- Job: ground plate of a six-axis motion platform, lying on a flat floor plate. Dry laboratory; 24 a year.
- Datum: machine centre, angles from +x.
- Three gearmotors: in frames turned 90°, 210° and 330°, M8 foot screws at x 69 and 173, y 113 and 227. They reach 9.4 mm below the plate's top.
- Three posts, 32 mm across, with M10 threads, at radius 298 and 30°, 150°, 270°. They carry the upper tier, a plate with three more gearmotors. Nothing may stand out underneath.
- In a frame turned 30°: M6 for a connector bracket at (296, 159) and (296, 281); M6 earth screw at (225, 286); M5 cable clips at (205, 269) and (205, 214.5).
- More M5 clips at (150, 91) in the 210° and 330° frames.
- Edge clamps with 50 mm washers: their M8 screws stand on a 595 × 600 mm rectangle, turned 30°, its middle 28 mm out at 30°.
- Peak load per gearmotor: 3.0 kN, up or down, at x 266, y 118 or 222.

The plate has to hold everything above it and lie flat on what is below. I cut it by laser from 10 mm S235 and tap it in a jig.

Ten millimetres suits both kinds of screw. The foot screws get 9.4 mm of thread and stay above the underside. The M10 countersinks for the posts go 5.7 mm deep and leave 4.3 mm of straight hole. At peak, 3.0 × 197 / 104 = 5.7 kN pulls on a gearmotor's front pair, and the twist adds 3.0 × 52 / 114 / 2 = 0.7 kN to one of them: 3.5 kN, which an M8 bears easily.

The outline is 585 × 590 mm, turned 30°. Its edges stand 5 mm inside the clamp screws' centres, so each 50 mm washer laps 20 mm onto the plate and no clamp needs a hole in it.

Both faces get a 0.5 mm chamfer round the outline, because hands meet these edges. The plate is powder coated, with the threads and the earth screw's seat masked.

The part in OpenSCAD (millimetres):

```openscad
// Base plate.

$fn = 96;

eps = 0.01;

PLATE_T = 10;
EDGE_BREAK = 0.5;  // the chamfer round both faces
BASE_L = 585;
BASE_W = 590;
BASE_TURN = 30;
BASE_SHIFT = 28;  // the plates' middle lies BASE_SHIFT along the base from the middle of the drives
CORNER_R = 2;
POST_R = 298;
SIDES = [210, 330, 90];  // where the shafts of each side's two drives point
NOSE_OUT = 191;
DRIVE_OFF = 170;
FOOT_X = 57;
FOOT_HOLES_Z = [-18, -122];

// P-clips: the screw from the bundle's middle
POWER_CLIP = 16;
FEEDBACK_CLIP = 13.5;
SENSOR_CLIP = 11;

// the bundles' clips, along and across the base; a clip beside the gear cases
POWER_AT = [205, 253];
FEEDBACK_AT = [205, 228];
SENSOR_CLIP_AT = [150, 80];
SENSOR_CLIPPED = [0, 1];  // the sides with a clip on this plate; the third potentiometer cable goes straight into the bundle

SOCKET_AT = [318, 220];
SOCKET_SCREWS = [[-22, -61], [-22, 61]];
EARTH_AT = [225, 286];
POST_CLEAR = 11;
POST_SUNK_HEAD = 22.4;


// A clearance hole down from z = 0 with the countersink for ISO 10642.
module sunk_hole(head_d, hole_d, depth) {
    head = head_d / 2;
    hole = hole_d / 2;
    rotate_extrude()
        polygon([
            [0, eps], [head + eps, eps], [hole, hole - head],
            [hole, -depth - eps], [0, -depth - eps]
        ]);
}

module tapped_hole(d) {
    translate([0, 0, -eps])
        cylinder(d = d, h = PLATE_T + 2 * eps);
}

module foot_holes() {
    for (side = SIDES, z = FOOT_HOLES_Z, x = [-FOOT_X, FOOT_X])
        rotate(side)
            translate([NOSE_OUT + z, DRIVE_OFF + x])
                tapped_hole(8);
}

module socket_and_earth_holes() {
    rotate(BASE_TURN) {
        for (screw = SOCKET_SCREWS)
            translate(SOCKET_AT + screw)
                tapped_hole(6);
        translate(EARTH_AT)
            tapped_hole(6);
    }
}

module clip_holes() {
    rotate(BASE_TURN) {
        translate(POWER_AT + [0, POWER_CLIP])
            tapped_hole(5);
        translate(FEEDBACK_AT - [0, FEEDBACK_CLIP])
            tapped_hole(5);
    }
    // Beside the drive, with its screw toward the gear case.
    for (k = SENSOR_CLIPPED)
        rotate(SIDES[k])
            translate(SENSOR_CLIP_AT + [0, SENSOR_CLIP])
                tapped_hole(5);
}

module post_holes() {
    for (side = SIDES)
        rotate(side + 60)
            translate([POST_R, 0, 0])
                rotate([180, 0, 0])
                    sunk_hole(POST_SUNK_HEAD, POST_CLEAR, PLATE_T);
}

module base_outline(inset = 0) {
    rotate(BASE_TURN)
        translate([BASE_SHIFT, 0])
            offset(r = CORNER_R - inset)
                square([BASE_L - 2 * CORNER_R, BASE_W - 2 * CORNER_R], center = true);
}

module plate_blank() {
    hull() {
        linear_extrude(PLATE_T)
            base_outline(EDGE_BREAK);
        translate([0, 0, EDGE_BREAK])
            linear_extrude(PLATE_T - 2 * EDGE_BREAK)
                base_outline();
    }
}


difference() {
    plate_blank();
    foot_holes();
    socket_and_earth_holes();
    clip_holes();
    post_holes();
}
```
